- Holds seven live terminal bars of a 480 V transformer in a row and insulates them from the earthed frame.
- Datum: middle of the board. Each bar is upright, 25 mm wide, and fixed by two M6 bolts 9 mm above and below the datum line.
- Bars stand at −201, −141, −81, −21, 39, 159 and 219 mm.
- Two steel brackets, 26 mm wide, carry the board at −256 and 256 mm, with M6 bolts at the same two heights.
- Washers of the cable bolts behind the bars reach up to 27 mm below the datum line.
- Tightening a cable twists one bar with 30 N·m in the plane of the board. An installer may also push on the middle with 200 N.
- Lugs run at up to 90 °C.
- 3,000 a year.

The board is insulator and beam at once, so I use GPO-3, a glass-polyester sheet made for this duty. It is drilled and routed from flat stock and needs no mould.

It is 538 mm long, ending flush with the outer edges of the brackets. At 40 mm high it takes both rows of bolts and stays 7 mm above the cable bolts' washers.

Thickness is 16 mm. A 200 N push at mid-span bends the section through a pair of holes with 200 × 512 / 4 / ((40 − 13.2) × 16² / 6) = 22 MPa. Tightening a cable puts 30 / 0.018 = 1.7 kN on each M6 bolt, or 17 MPa of bearing pressure in the board.

There are 18 holes of 6.6 mm, in nine pairs. Neighbouring bars have at least 35 mm of bare board between them.

The model, in build123d:

```python
"""Terminal board. The rear face is y = 0."""

from build123d import *

LIMB_PITCH = 180
LIMB_X = (-LIMB_PITCH, 0, LIMB_PITCH)
LINE_LEAD_X, NEUTRAL_LEAD_X, PRIMARY_LEAD_X = -21, 10, 39
BRACKET_X = 256
BRACKET_W = 26
BOARD_L = 2 * BRACKET_X + BRACKET_W
BOARD_H = 40
BOARD_T = 16
BOARD_Z = 300
BOARD_BOLT_PITCH = 18
LINE_X, STAR_X, PRIMARY_X = ([x + lead for x in LIMB_X] for lead in (LINE_LEAD_X, NEUTRAL_LEAD_X, PRIMARY_LEAD_X))
NEUTRAL_X = (PRIMARY_X[0] + LINE_X[1]) / 2
SECONDARY_X = [NEUTRAL_X, *LINE_X]
BOARD_BOLT_X = [-BRACKET_X, BRACKET_X, *SECONDARY_X, *PRIMARY_X]
BOARD_BOLT_Z = (BOARD_Z - BOARD_BOLT_PITCH / 2, BOARD_Z + BOARD_BOLT_PITCH / 2)
CLEAR = {6: 6.6, 10: 11}

with BuildPart() as board:
    with BuildSketch(Plane.XZ):
        Rectangle(BOARD_L, BOARD_H)
        with Locations([(x, z - BOARD_Z) for x in BOARD_BOLT_X for z in BOARD_BOLT_Z]):
            Circle(CLEAR[6] / 2, mode=Mode.SUBTRACT)
    extrude(amount=BOARD_T)

result = board.part
```
